- Hard core of a robot vacuum's side brush, between the drive shaft and a soft body.
- Datum: the shaft's shoulder, z 0, measured downward; the floor is at 14 mm.
- Shaft: below its 7 mm shoulder a hexagon, 5 mm across flats, runs to z 4.6. A 1.75 mm pilot hole in its end takes a 2.2 mm screw with a head 4.2 mm wide and 1.8 mm high.
- Soft body: TPE, moulded round the core afterwards. It is 17.4 mm across at the top, 18 mm at z 4.6 and 15.6 mm at z 6, where it ends. Its two arms leave at 0° and 180°, about 4 mm down.
- A felt washer, 14 × 7 mm, lies on top.
- Torque 0.03 N m, 0.1 N m when jammed, at 140 rpm.
- The owner takes the brush off now and then; hair and grit.
- 200,000 a year.

TPE alone would round out on the hexagon, so the core is PA6, which also stands the heat when the TPE is moulded over it.

The socket is 5.05 mm across flats and takes the hexagon's full 4.6 mm. A jam of 0.1 N m puts about 12 N on each of the six flats, near its corner. Below it a 1.6 mm web takes the screw's clamping force, and a recess swallows the head, so that nothing stands out toward the floor 6 mm below.

The TPE mustn't depend on sticking. A 15 mm flange at the bottom keeps it from slipping off downward, and two crossed ribs, 1.6 mm thick, carry the torque. They stand at 45° to the brush's arms, where the soft body has room for them. The neck between is 10 mm across. Neck and ribs narrow toward the top, so over a plain flange only the washer would stop the TPE upward, and it could be pulled off the core once the brush is off the shaft. So under each of the ribs' four ends a notch, 2.4 mm wide, goes through the flange and on up to z 4.5. The TPE runs in under the ribs, which hold it down on 12 mm² in all. It fills the notches flush with the flange's underside, where the brush's mould closes them; its outside still ends at z 6. Above the notches the ribs are 3 mm high, and a jam presses them against the TPE with about 0.7 MPa. The core draws in a plain two-part mould, parted at the flange, with the gate underneath beside the screw's head. Posts on the lower half form the notches and lean by 3°, since they shut on the upper half.

The model, in CadQuery:

```python
"""Brush hub. z = 0 is the floor and z points up; the shaft's shoulder, the brief's datum, lies at z = 14."""

import math
import cadquery as cq

DRAFT = 1  # degrees
FINE = 0.6  # draft of the hexagonal socket
SHUT = 3  # lean of the posts that shut on the mould's upper half
SMALL = dict(clear=2.5, head=4.2)  # 2.2 thread-forming screw
BRUSH_HEX = 5
BRUSH_SEAT_Z = 9.4

HUB_TOP = 14
HUB_FOOT = BRUSH_SEAT_Z - 3.4
HUB_FLANGE = (7.5, 8)


def make_brush_hub():
    """The hard core of a side brush takes hexagon and screw; its flange and ribs key the rubber."""
    r, level = HUB_FLANGE
    hub = (
        cq.Workplane("XZ")
        .polyline([(0, HUB_FOOT), (r - 3, HUB_FOOT), (r, level - 0.8), (r, level), (5, level), (4.9, HUB_TOP), (0, HUB_TOP)])
        .close()
        .revolve(360, (0, 0, 0), (0, 1, 0))
    )
    for turn in (45, 135):
        rib = (
            cq.Workplane("XY", origin=(0, 0, level))
            .transformed(rotate=(0, 0, turn))
            .rect(2 * r - 1, 1.6)
            .extrude(HUB_TOP - 1.5 - level, taper=DRAFT)
        )
        hub = hub.union(rib)

    foot = cq.Workplane("XY", origin=(0, 0, HUB_FOOT))
    # notches through the flange, by which the rubber runs in under the ribs' ends and is held upward too
    notches = (
        foot.polarArray(4.4 * math.sqrt(2), 45, 360, 4)
        .rect(3.3, 2.4)
        .extrude(level + 1.5 - HUB_FOOT, taper=SHUT)
    )
    socket = (
        cq.Workplane("XY", origin=(0, 0, HUB_TOP))
        .polygon(6, (BRUSH_HEX + 0.05) / math.cos(math.pi / 6))
        .extrude(BRUSH_SEAT_Z - HUB_TOP, taper=FINE)
    )
    clear = foot.circle(SMALL["clear"] / 2).extrude(BRUSH_SEAT_Z - HUB_FOOT)
    head = foot.circle((SMALL["head"] + 0.8) / 2).extrude(BRUSH_SEAT_Z - 1.6 - HUB_FOOT, taper=DRAFT)
    return hub.cut(notches).cut(socket).cut(clear).cut(head)


result = make_brush_hub()
```
